- Keeps a pinion at a fixed distance from the ball bearing beside it, on a shaft in a robot's gear train.
- Shaft: 25.01 mm diameter, smooth.
- On one side, from 0: the inner ring of a 6205 bearing, whose face reaches from 25 to about 33.5 mm in diameter. The part must not touch the standing outer ring.
- On the other side, at 10 mm: the flat face of a pinion with a root diameter of 64.5 mm.
- It turns with the shaft at up to 3,100 rpm, in oil. It carries only the push of fitting the pinion, and no torque.
- Three in each robot, so 1,800 a year.

This is a plain ring 10 mm long, and its length is the only size that matters to the gears. The outside is 32 mm, which stays on the bearing's inner ring with 0.75 mm to spare all round. The bore is 25.1 mm, so the ring slides over the ground shaft by hand with 0.09 mm of play.

It carries no torque and doesn't rub on anything, so S235 without hardening will do. It is drilled, bored and turned from bar, which gives square end faces. Chamfers of 0.3 mm at all four edges keep burrs away from the bearing's face. They leave a contact ring from 25.7 to 31.4 mm, about 255 mm², enough for the push when the pinion goes on.

The part in build123d (millimetres):

```python
"""Spacer."""

import math
from build123d import *

HOME = Pos(0, 0, 0)


def outline(points, at=HOME):
    """A sketch through corners (x, y), or (x, y, radius) where the corner is rounded."""
    spots, corners, edges = [Vector(p[0], p[1]) for p in points], [], []
    for k, point in enumerate(points):
        here = spots[k]
        if len(point) < 3 or not point[2]:
            corners.append([here])
            continue
        back, ahead = (spots[k - 1] - here).normalized(), (spots[(k + 1) % len(spots)] - here).normalized()
        half = math.acos(back.dot(ahead)) / 2
        run, crown = point[2] / math.tan(half), point[2] / math.sin(half) - point[2]
        corners.append([here + back * run, here + (back + ahead).normalized() * crown, here + ahead * run])
    for corner, following in zip(corners, corners[1:] + corners[:1]):
        if len(corner) == 3:
            edges.append(Edge.make_three_point_arc(*corner))
        if (following[0] - corner[-1]).length > 1e-6:
            edges.append(Edge.make_line(corner[-1], following[0]))
    return at * Face(Wire(edges))


def stepped(steps, start=0, bore=0, edge=0.5):
    """Half section of a shaft or ring from its steps (diameter, end), with both ends chamfered."""
    points, z = [], start
    for d, end in steps:
        points += [(d / 2, z), (d / 2, end)]
        z = end
    first, last = points[0][0], points[-1][0]
    inside = [(bore / 2 + edge, z), (bore / 2, z - edge), (bore / 2, start + edge), (bore / 2 + edge, start)] if bore else [(0, z), (0, start)]
    return [(first - edge, start), (first, start + edge), *points[1:-1], (last, z - edge), (last - edge, z), *inside]


def turned(profile, at=HOME, mode=Mode.ADD):
    """Revolves a half section (radius, z) about the frame's z."""
    revolve(outline(profile, at * Rot(90, 0, 0)), Axis(at), mode=mode)


SPACERS = {"Spacer": 10, "Long spacer": 39}


def spacer_profile(length):
    return stepped([(32, length)], bore=25.1, edge=0.3)


length = SPACERS["Spacer"]

with BuildPart() as part:
    turned(spacer_profile(length))

result = part.part
```
